A shear's hold-down is a long upright plate that presses the sheet to the table. This part covers its front, facing the operator, and moves with it by 5.5 mm.

Datum: x from the machine's middle, y = 0 at the cutting edge (rear positive), z = 0 at the table top.

- Plate: x = ±1677, y = -54 to -34, z = 10 to 190. A stay on its front ends at x = 0, y = -123, z = 137, with an M6 thread.
- The operator must see the lit cut line from above, past the plate's top.
- Lifting lugs stand behind the plate at x = ±870 to ±930, y = -34 to -9, up to z = 190, and need cover. The blade beam moves up and down 5 mm behind them, over the whole length.
- Rod blocks at x = ±1595 to ±1719, y = -102 to -54, z = 43 to 93 are fitted from the front afterwards.
- A lamp cable needs an M12 gland at x = 1643, y = -22.
- Sheets knock against it; no sharp edge may face the operator.
- 60 a year.

One folded sheet does the job: S235, 3 mm thick, 3350 mm long, laser cut and bent twice. The top lies on the hold-down plate. The front drops 86 mm, and the lower part slopes back to meet the plate 45 mm above the table. Welded to the plate along the top and along the slope's foot, it closes to a tube with it, which is stiff against knocks, and the slope leaves the operator a view of the sheet going in.

Both bends have an inner radius of 9 mm, so the long edges towards the operator are round. The laser-cut edges at both ends and where the slope is cut away would be sharp if they were left square, so they are broken by 0.5 mm on both faces of the sheet before painting.

The top's rear edge has three notches, 15 mm deep, through which the cut line shows. They stop short of the lugs at x = ±900, where the top stays whole.

At each end the slope is cut away from x = 1593 outwards, so the rod blocks go in from the front. A 6.6 mm hole at mid-length takes the screw into the stay, which keeps the long front from drumming. The gland has a 12.5 mm hole.

CAD program (CadQuery, mm):

```python
"""Hood. Here z counts from the floor; the table top is at z = 920."""

from math import atan2, cos, degrees, sin
import cadquery as cq

CLEAR = {3: 3.4, 4: 4.5, 5: 5.5, 6: 6.6, 8: 9, 10: 11, 12: 13.5}
HOLD_Y = -54
HOLD_Z = (930, 1110)
HOLD_BACK = -9
SIGHT_Y = -24
SIGHT_X = [(-1600, -1050), (-750, 750), (1050, 1600)]
HOOD_X, HOOD_Y, HOOD_T, HOOD_R, HOOD_KNEE, HOOD_ROOT = 1675, -126, 3, 9, 1027, 965
HOOD_STAY_Z = 1057
LAMP_GLAND = (1643, -22, HOLD_Z[1] + HOOD_T)
GLAND_HOLE = 12.5
EDGE_BREAK = 0.5


def bends(*corners):
    """The edges along x nearest to two corners (y, z)."""
    first, second = [cq.selectors.NearestToPointSelector((0, y, z)) for y, z in corners]
    return first + second


def laser_cut(edge):
    """Whether an edge lies at an end or at a cut-away, but for the cut-away's inner corner and welded foot."""
    x = abs(edge.Center().x)
    return x > 1594 or (x > 1592 and edge.Length() > 2 * HOOD_T)


top = HOLD_Z[1] + HOOD_T
slope = atan2(HOOD_ROOT - HOOD_KNEE, HOLD_Y - 2 - HOOD_Y)

outer = [(HOLD_BACK, top), (HOOD_Y, top), (HOOD_Y, HOOD_KNEE), (HOLD_Y - 2, HOOD_ROOT)]
inner = [
    (HOLD_BACK, top - HOOD_T),
    (HOOD_Y + HOOD_T, top - HOOD_T),
    (HOOD_Y + HOOD_T, HOOD_KNEE + HOOD_T * cos(slope) / (1 - sin(slope))),
    (HOLD_Y - 2 - HOOD_T * sin(slope), HOOD_ROOT + HOOD_T * cos(slope)),
]

# the inner bends come first, as the outer radius is larger than the sheet is thick
hood = (
    cq.Workplane("YZ")
    .polyline(outer + inner[::-1])
    .close()
    .extrude(HOOD_X, both=True)
    .edges(bends(*inner[1:3]))
    .fillet(HOOD_R)
    .edges(bends(*outer[1:3]))
    .fillet(HOOD_R + HOOD_T)
)

# room for the hold-down blocks
slope_plane = cq.Plane(
    origin=(0, HOOD_Y, HOOD_KNEE), xDir=(1, 0, 0), normal=(0, -sin(slope), cos(slope))
)
room_x = (1593 + HOOD_X) / 2
room = (
    cq.Workplane(slope_plane)
    .workplane(offset=-HOOD_T)
    .pushPoints([(-room_x, (17 + 120) / 2), (room_x, (17 + 120) / 2)])
    .rect(HOOD_X - 1593, 120 - 17)
    .extrude(3 * HOOD_T)
)
hood = hood.cut(room)

# no sharp edge may face the operator
hood = hood.newObject([edge for edge in hood.edges().vals() if laser_cut(edge)]).chamfer(EDGE_BREAK)

for x0, x1 in SIGHT_X:
    sight = (
        cq.Workplane("XY", origin=(0, 0, HOLD_Z[1]))
        .center((x0 + x1) / 2, (SIGHT_Y + HOLD_BACK) / 2)
        .rect(x1 - x0, HOLD_BACK - SIGHT_Y)
        .extrude(HOOD_T)
    )
    hood = hood.cut(sight)

stay_hole = (
    cq.Workplane("XZ", origin=(0, HOOD_Y, HOOD_STAY_Z))
    .circle(CLEAR[6] / 2)
    .extrude(-HOOD_T)
)
gland_hole = cq.Workplane("XY", origin=LAMP_GLAND).circle(GLAND_HOLE / 2).extrude(-HOOD_T)

result = hood.cut(stay_hole).cut(gland_hole)
```
